A welder in gloves cranks the tilt of a positioner with this wheel, up to 21 turns at a time. It fits a 12 mm shaft that runs 26 mm past a shoulder, with a 4 x 4 x 16 mm key centred 12 mm from that shoulder and an M5 thread in the end for a screw and washer. A revolving grip on an M6 shoulder screw mounts on the wheel. The shaft needs 2.7 N m, the hand should feel no more than 80 N, and nothing may reach beyond 70 mm from the axis, because levers sweep past. Spatter and dust are normal, and 1,000 wheels are needed a year.

Hand force sets the grip's radius: 2.7 N m at 45 mm is 60 N. A 120 mm rim encloses the grip's boss and stays 10 mm inside the limit.

I sand cast the wheel in iron. One pattern gives hub, three spokes, grip boss and a rounded rim that is kind to a glove, and it pays at this volume without a metal mould. The mould parts through the middle of the rim, 19 mm from the shoulder, and hub, boss and spokes taper away from that plane.

The hub is 30 mm across and 27 mm long. It stands 1 mm proud of the shaft's end, so the washer clamps the wheel and not the shaft. The bore has a keyway 1.8 mm deep, which leaves at least 6 mm of wall. The grip's boss sits on a spoke and runs into the rim, so the grip's pull goes straight to the hub. Chrome keeps the rim smooth and free of rust.

The model, in build123d:

```python
"""Handwheel."""

from build123d import *

KEY = {12: (4, 4, 2.5, 1.8), 15: (5, 5, 3, 2.3), 18: (6, 6, 3.5, 2.8), 30: (8, 7, 4, 3.3)}  # DIN 6885 by shaft: wide, high, in shaft, in hub
WHEEL_D = 120
RIM_W = 10
RIM_T = 14
WHEEL_HUB_D = 30
WHEEL_HUB_L = 27
WHEEL_BORE = 12
RIM_Z = 19
RIM_ROUND = 4
GRIP_R = 45
GRIP_D = 15
CUT = Mode.SUBTRACT


def outline(points):
    """A polygon; a third number rounds that corner."""
    with BuildSketch(mode=Mode.PRIVATE) as sketch:
        Polygon(*[p[:2] for p in points], align=None)
        for x, y, r in (p for p in points if len(p) == 3):
            fillet(sketch.vertices().sort_by_distance((x, y, 0))[0], r)
    return sketch.sketch


def rect(x0, y0, x1, y1, *r):
    return [(x0, y0, *r), (x1, y0, *r), (x1, y1, *r), (x0, y1, *r)]


def prism(shape, z0, z1, at=((0, 0),), on=Plane.XY, mode=Mode.ADD):
    with BuildSketch(on.offset(z0)) as sketch:
        with Locations(*at):
            add(outline(shape) if isinstance(shape, list) else shape)
    extrude(sketch.sketch, z1 - z0, dir=on.z_dir, mode=mode)


def boss(d, z0, z1, at=((0, 0),), on=Plane.XY, mode=Mode.ADD):
    prism(Face(Wire.make_circle(d / 2)), z0, z1, at, on, mode)


def hole(d, z0, z1, at=((0, 0),), on=Plane.XY):
    boss(d, z0, z1, at, on, CUT)


def turned(profile, mode=Mode.ADD):
    revolve(Plane.XZ * outline(profile), Axis.Z, mode=mode)


def keyed_bore(d, z0, z1):
    wide, _, _, deep = KEY[d]
    hole(d, z0, z1)
    prism(rect(0, -wide / 2, d / 2 + deep, wide / 2), z0, z1, mode=CUT)


def handwheel_casting(stock=0):
    """Parted in the middle of the rim."""
    with BuildPart() as wheel:
        with BuildSketch(Plane.XY.offset(RIM_Z)) as spokes:
            Circle(WHEEL_HUB_D / 2 + 1)
            with PolarLocations((WHEEL_D - RIM_W) / 4, 3):
                Rectangle((WHEEL_D - RIM_W) / 2, 14)
            fillet(spokes.vertices().filter_by(lambda v: Vector(v.X, v.Y).length < WHEEL_HUB_D), 5)
        extrude(amount=4, both=True, taper=15)
        inner, outer, half = WHEEL_D / 2 - RIM_W, WHEEL_D / 2, RIM_T / 2
        turned([(inner, RIM_Z), (inner + 0.4, RIM_Z - half, 3), (outer + 0.7 * stock, RIM_Z - half, RIM_ROUND), (outer + stock, RIM_Z),
                (outer + 0.7 * stock, RIM_Z + half, RIM_ROUND), (inner + 0.4, RIM_Z + half, 3)])
        for x, d, heights in ((0, WHEEL_HUB_D, (WHEEL_HUB_L - RIM_Z + stock, -RIM_Z - stock)), (GRIP_R, GRIP_D + 2, (half + 1 + stock, 1 - half))):
            for height in heights:
                with BuildSketch(Plane.XY.offset(RIM_Z)):
                    with Locations((x, 0)):
                        Circle(d / 2)
                extrude(amount=height, taper=2)
    return wheel.part


GRIP_Z = RIM_Z + RIM_T / 2 + 1

with BuildPart() as wheel:
    add(handwheel_casting())
    keyed_bore(WHEEL_BORE, 0, WHEEL_HUB_L)
    hole(6, 0, GRIP_Z, [(GRIP_R, 0)])

result = wheel.part
```
